- Links a swivelling front wheel to the chassis of a 14 kg robotic mower.
- Datum: the ground and the vertical swivel axis.
- Swivel: two ball bearings 8 x 22 x 7 mm with a 12 mm spacer between them. The lower one starts at 104 mm. They sit in a blind tower that ends at 142 mm.
- Wheel: 80 mm across, 42 mm wide, with its centre 40 mm high and 25 mm off the swivel axis. It holds two of the same bearings and the same spacer, placed evenly about its middle.
- At each bearing pair an M8 lock nut, 9.2 mm high, clamps the inner rings against a collar 6 mm long.
- Worst load at the wheel: 140 N upward with 60 N rearward.
- Wet grass and soil; endless swivelling.
- 40,000 a year.

Both bearing pairs have 8 mm bores, so one 8 mm rod can be spindle and axle. It takes three square bends, a thread at each end and no joint between the two axes.

The arm crosses at 88 mm, which leaves 4 mm over the wheel. The leg stands 32 mm to the side, 7 mm clear of the wheel's face. The bends have a centreline radius of 10 mm. The upper one ends at 98 mm, exactly where the collar begins; a wider bend at this height would run into it. The top end stops at 140 mm, 2 mm under the tower's roof.

The worst section is in the lower swivel bearing, at 107.5 mm. There the moment is 140 × 25 + 60 × 67.5 = 7.6 N m, or 150 MPa in the 8 mm rod. Stainless 304 yields at 205 MPa even where welding the collar has softened it, and wet soil won't rust it.

The part in CadQuery (millimetres):

```python
"""Caster spindle."""

import cadquery as cq

CASTER_D = 80
TRAIL = 25
WIRE_D = 8
WIRE_R = 10
WIRE_SIDE = 32
WIRE_ARM_Z = 88
WIRE_TOP = 140
WIRE_END = -23


def caster_path():
    """The corners of the bent wire, from the top of the spindle to the end of the axle."""
    return [(0, 0, WIRE_TOP), (0, 0, WIRE_ARM_Z), (WIRE_SIDE, -TRAIL, WIRE_ARM_Z), (WIRE_SIDE, -TRAIL, CASTER_D / 2), (WIRE_END, -TRAIL, CASTER_D / 2)]


path = cq.Wire.makePolygon([cq.Vector(*p) for p in caster_path()]).fillet(WIRE_R)

spindle = cq.Workplane("XY").workplane(offset=WIRE_TOP).circle(WIRE_D / 2).sweep(path)

result = spindle
```
